A vehicle's formed plastic front cover, of about 3 kg, must hang on the frame without visible screws at this place. Two screws elsewhere keep it from lifting; with them out, it must come off when it is lifted 5 mm and drawn forward. Take the line where the cover's inner face meets the plane of the frame's level top as origin; the top itself begins 34 mm behind it. Two 6 mm pegs stand 4 mm high on that top, 54 mm behind the line and 140 mm apart, centred on the cover. The cover's inner face leans back by 2.9 degrees above the line. People may pull the cover with 200 N. Space behind it is free to 80 mm high and 66 mm deep; beyond that a nut stands on the frame's top. Indoors, 40 a year.

Screws would show, so the bracket is bonded to the cover and drops over the pegs. It is an L of 2 mm S235, 190 mm wide, laser-cut and bent once.

The upright is 60 mm high and bent to the cover's lean of 2.9 degrees, so the adhesive is even. A pull of 200 N over roughly 190 x 55 mm is a mean of only 0.02 MPa in the bond. The foot holds back at the bond's lower edge, though, and so peels it with 200 / 190 = 1.1 N per mm of width; a toughened methacrylate holds several times that.

The foot reaches 64 mm back, 2 mm short of the space's end, and its rear 30 mm lie on the frame's top. Its front 34 mm span free: even 200 N pressed down at the bend give only 200 x 34 / (190 x 2² / 6) = 54 MPa, where S235 yields at 235. Its two 6.6 mm holes sit 54 mm from the bend and 140 mm apart, with 0.3 mm of play round each peg. As the sheet is 2 mm thick, the pegs still stand 2 mm above it, and a 5 mm lift clears them.

Zinc plating protects it, but is no surface for bonding as it comes: the upright's front is lightly abraded and degreased first, and the methacrylate must be one that suits zinc.

The part in CadQuery (millimetres):

```python
"""Lower bracket."""

import math
import cadquery as cq

CLEAR = {3: 3.4, 4: 4.5, 5: 5.5, 6: 6.6, 8: 9, 10: 11, 12: 13.5, 16: 17.5}  # ISO 273 medium
BRACKET_HOLES_Y, BRACKET_T, BRACKET_W, BRACKET_H, BRACKET_REACH = (-70, 70), 2, 190, 60, 54
CHIN_Z = 395
FRONT_RIBS = [  # y, x at the foot, x at the chin, x and z where the grip scoop begins, its depth, blend across
    (165, 2, -9, 26, 1082, 24, 45),
    (255, 8, 0, 36, 1118, 16, 25),
    (340, 14, 15, 44, 1150, 0, 25),
    (412, 46, 48, 70, 1150, 0, 14),
    (444, 84, 86, 104, 1150, 0, 0)]

BRACKET_LEAN = math.degrees(math.atan2(FRONT_RIBS[0][3] - FRONT_RIBS[0][2], FRONT_RIBS[0][4] - CHIN_Z))
lean = math.radians(BRACKET_LEAN)

top_x = BRACKET_H * math.tan(lean)
section = [
    (top_x, BRACKET_H),
    (0, 0),
    (BRACKET_REACH + 10, 0),
    (BRACKET_REACH + 10, BRACKET_T),
    (BRACKET_T * math.cos(lean) / (1 - math.sin(lean)), BRACKET_T),
    (top_x + BRACKET_T * math.cos(lean), BRACKET_H - BRACKET_T * math.sin(lean)),
]

# The bent sheet, with its bend rounded outside and inside
part = cq.Workplane("XZ").polyline(section).close().extrude(BRACKET_W / 2, both=True)
part = part.edges(cq.selectors.NearestToPointSelector((0, 0, 0))).fillet(2 * BRACKET_T)
part = part.edges(cq.selectors.NearestToPointSelector((*section[4], 0)[:1] + (0, BRACKET_T))).fillet(BRACKET_T)

# Screw holes in the foot
part = (
    part.copyWorkplane(cq.Workplane("XY", origin=(0, 0, BRACKET_T)))
    .pushPoints([(BRACKET_REACH, y) for y in BRACKET_HOLES_Y])
    .hole(CLEAR[6])
)

result = part
```
